This is the lower cover of a six-rotor drone's body. It carries no arm loads, only air, handling and weather from -10 to 40 °C. Heights count from the arms' plane, x and y from the body's axis.

- Meets an upper cover in that plane, 354 mm across.
- Covers six radial tubes, 60 mm in diameter, every 60° from +x. Sponge rings seal it to them at its ends. Turning rings start at radius 295.5.
- A flat floor, 232 mm across corners, lies on its inside, 65.2 below the plane.
- Lets these through to the floor: M3 screw heads (5.7 mm) at radius 43 (100°, 220°, 340°), (±56, ±32) and (-88, ±19.5); 7 mm hangers at (±34, ±44); 12 x 35 saddles at (±66, ±70); M12 fittings at (±22, ±98) and (88, 26); 6.35 mm aerials at (88, -34) and (-88, 34).
- 200 a year.

A cover without structural load can be thin, and 200 a year won't pay for an injection mould almost 600 mm across. I vacuum form it in ABS with a 0.8 mm wall, belly up on its tool. Every root is a half round that opens toward the parting plane, so the skin lifts off without an undercut. Blends of 22 mm where roots meet the body let the sheet stretch gently.

The belly is 66 mm deep with a flat middle, so the floor lies on it. Each root narrows to 64 mm, then widens to a 68 mm cuff, which leaves 3.2 mm round the tube for the sponge. The skin ends at radius 294. ABS outgrows the aluminium by 0.7 mm in 35 K, and the gap to the rings is 1.5 mm.

Screws and hangers get 8 mm holes, so they bear on the floor and never squeeze plastic. The saddles' openings are 0.5 mm clear all round.

The model, in CadQuery:

```python
"""Lower hull. Built belly up, as it lies on its tool."""

import math
import cadquery as cq

ARMS = 6
CUT_PLAY = 0.4  # round a tab or a body that passes through a cut plate
HULL_R, HULL_WALL, SEAM = 177, 0.8, 0.16  # SEAM: the glue line between the skins
BELLY = (56, 66)  # width and height of the quarter ellipse between the flat middle and the parting plane
ROOT_R, ROOT_END, ROOT_BLEND = 32, 295, 22
FLARE_START, FLARE_R, FLARE_END = 140, 38, 235
CUFF_R, CUFF_X = 34, (268, 278)
SKIN_END = ROOT_END - 1  # room for the skins to grow by 0.7 in 35 K without meeting the lock rings
BELLY_Z = -BELLY[1]
SKIN_HOLE_D = 8  # round screw heads and hangers
COLUMN_PITCH = (112, 64)
MAIN_PLUG_X = -88
MAIN_SCREW_Y = 19.5
FITTING_D = 12
SWITCH_AT, BUZZER_AT, LAMP_AT, VENT_AT, OUTLET_AT = (-22, -98), (22, -98), (22, 98), (-22, 98), (88, 26)
FITTINGS = (SWITCH_AT, BUZZER_AT, LAMP_AT, VENT_AT, OUTLET_AT)
AERIALS = ((88, -34), (-88, 34))
BOARD_HOLE_R = 43
BOARD_HOLE_ANGLE = 100
BOW_Y = 70
SADDLE_X = 66
SADDLE = (12, 35, 7.5)
SADDLE_CORNER = 3
DAMPER_PITCH = (68, 88)


def grid(dx, dy):
    return [(sx * dx / 2, sy * dy / 2) for sx, sy in ((1, 1), (-1, 1), (-1, -1), (1, -1))]


def polar(r, count, start=0):
    return [(r * math.cos(a), r * math.sin(a)) for a in (math.radians(start + 360 * k / count) for k in range(count))]


COLUMNS = grid(*COLUMN_PITCH)
SADDLES = grid(2 * SADDLE_X, 2 * BOW_Y)
DAMPERS = grid(*DAMPER_PITCH)
BOARD_HOLES = polar(BOARD_HOLE_R, 3, BOARD_HOLE_ANGLE)
MAIN_SCREWS = [(MAIN_PLUG_X, s * MAIN_SCREW_Y) for s in (1, -1)]
BELLY_SCREWS = [*BOARD_HOLES, *COLUMNS, *MAIN_SCREWS]
FITTING_HOLES = {6.8: AERIALS, FITTING_D + CUT_PLAY: FITTINGS}
BELLY_HOLES = {SKIN_HOLE_D: BELLY_SCREWS + DAMPERS, **FITTING_HOLES}


def space_above(z):
    """A block that holds everything of the hull above z."""
    size = 2 * ROOT_END + 100
    return cq.Workplane("XY", origin=(0, 0, z)).rect(size, size).extrude(2 * BELLY[1])


def hull_form(ellipse, inset=0, end=SKIN_END):
    """One half of the hull with its six roots, solid, standing on z = 0. inset gives the inside of the skin."""
    width, height = ellipse
    flat, top = HULL_R - width, height - inset
    root = (
        cq.Workplane("XZ")
        .moveTo(CUFF_X[0], inset - ROOT_R)
        .lineTo(FLARE_END, inset - ROOT_R)
        .tangentArcPoint((FLARE_START, inset - FLARE_R), relative=False)
        .lineTo(FLARE_START, 0)
        .lineTo(end, 0)
        .lineTo(end, inset - CUFF_R)
        .lineTo(CUFF_X[1], inset - CUFF_R)
        .close()
        .revolve(360, (0, 0, 0), (1, 0, 0))
    )
    form = (
        cq.Workplane("XZ")
        .moveTo(0, -top)
        .lineTo(flat, -top)
        .ellipseArc(width - inset, top, -90, 90)
        .lineTo(0, top)
        .close()
        .revolve(360, (0, 0, 0), (0, 1, 0))
        .rotate((0, 0, 0), (0, 0, 1), 180 / ARMS)
    )
    for k in range(ARMS):
        form = form.union(root.rotate((0, 0, 0), (0, 0, 1), 360 * k / ARMS))
    # the only free-form edges are those where the roots meet the body
    form = form.edges("%BSPLINE").fillet(ROOT_BLEND + inset)
    return form.intersect(space_above(0))


def belly_form(inset=0, end=SKIN_END):
    return hull_form(BELLY, inset, end)


def saddle_openings():
    """The saddles pass through the skin, and seat on the floor."""
    return (
        cq.Workplane("XY")
        .pushPoints(SADDLES)
        .rect(SADDLE[0] + 1, SADDLE[1] + 1)
        .extrude(1 - BELLY_Z)
        .edges("|Z")
        .fillet(SADDLE_CORNER + 0.5)
    )


hull = belly_form().cut(belly_form(HULL_WALL, ROOT_END)).intersect(space_above(SEAM / 2))
for d, places in BELLY_HOLES.items():
    hull = hull.cut(
        cq.Workplane("XY").pushPoints([(x, -y) for x, y in places]).circle(d / 2).extrude(1 - BELLY_Z)
    )
hull = hull.cut(saddle_openings())

result = hull
```
